- A compressor capsule of about 41 kg floats 1 mm each way on rubber feet. This part stops its top when the cabinet is jolted, and touches nothing otherwise.
- Load: 41 × 9.81 = 402 N sideways for each g of jolt, if it takes all of it.
- Datum: the capsule's axis at the deck's upper face.
- Lug on the capsule: 30 mm along x, 5 mm along y, centred on the axis, standing 21 mm over the deck. Its place varies by about 1 mm.
- Deck: M6 threads at (80, ±30). It is open within 40 mm of the axis, and behind y = 5 as far as x = 65.
- Tubes that rise from the capsule: 14 mm diameter at (-3, 25.1), 22 mm at (-34.3, 34.3).
- It must come off from above when the capsule is changed.
- Indoors, 300 a year.

The job is a stop with a set gap, so a flat plate with a window is enough. It is laser cut from 4 mm S235, tumbled and powder coated, without a fold.

The window measures 32 × 7 mm round a 30 × 5 mm lug. That leaves 1 mm on every side, the same as the capsule's float. The two screw holes are 8 mm for M6, so the plate can be shifted by 1 mm and set central before it is tightened.

The plate is a T. Its 88 mm head spreads the screws 60 mm apart on solid deck, and its stem reaches over the opening to the lug. The stem is 28 mm wide, which leaves 4 mm to the nearer tube.

A sideways jolt bends the stem most where it meets the head: 402 N × 66 mm / 523 mm³ = 51 MPa for each g. S235 therefore stands a jolt of about 4 g.

The model, in CadQuery:

```python
"""Capsule stay. Set central round the lifting lug, it touches only in a jolt."""

import cadquery as cq

FOOT_T = 5
FLOAT = 1  # the capsule moves so far on its rubber; then the stay at its top and the mounts' sleeves and washers take the jolt
LUG_W, STAY_T, STAY_W, STAY_REACH, STAY_PITCH = 30, 4, 28, 80, 60
STAY_HOLES = [(STAY_REACH, j * STAY_PITCH / 2) for j in (-1, 1)]


def pad(w, h, t, at=(0, 0), r=0):
    """A plate on the XY plane, centred at a point, with corners of radius r."""
    return (
        cq.Workplane("XY")
        .center(*at)
        .box(w, h, t, centered=(True, True, False))
        .edges("|Z")
        .fillet(r)
    )


arm = pad(STAY_REACH + STAY_W, STAY_W, STAY_T, ((STAY_REACH - STAY_W) / 2, 0), 5)
crossbar = pad(STAY_W, STAY_PITCH + STAY_W, STAY_T, (STAY_REACH, 0), 5)
window = pad(LUG_W + 2 * FLOAT, FOOT_T + 2 * FLOAT, STAY_T, r=FLOAT)

stay = (
    arm.union(crossbar)
    .cut(window)
    .faces(">Z")
    .workplane(origin=(0, 0, 0))
    .pushPoints(STAY_HOLES)
    .hole(8)  # M6, with room to set it
)

result = stay
```
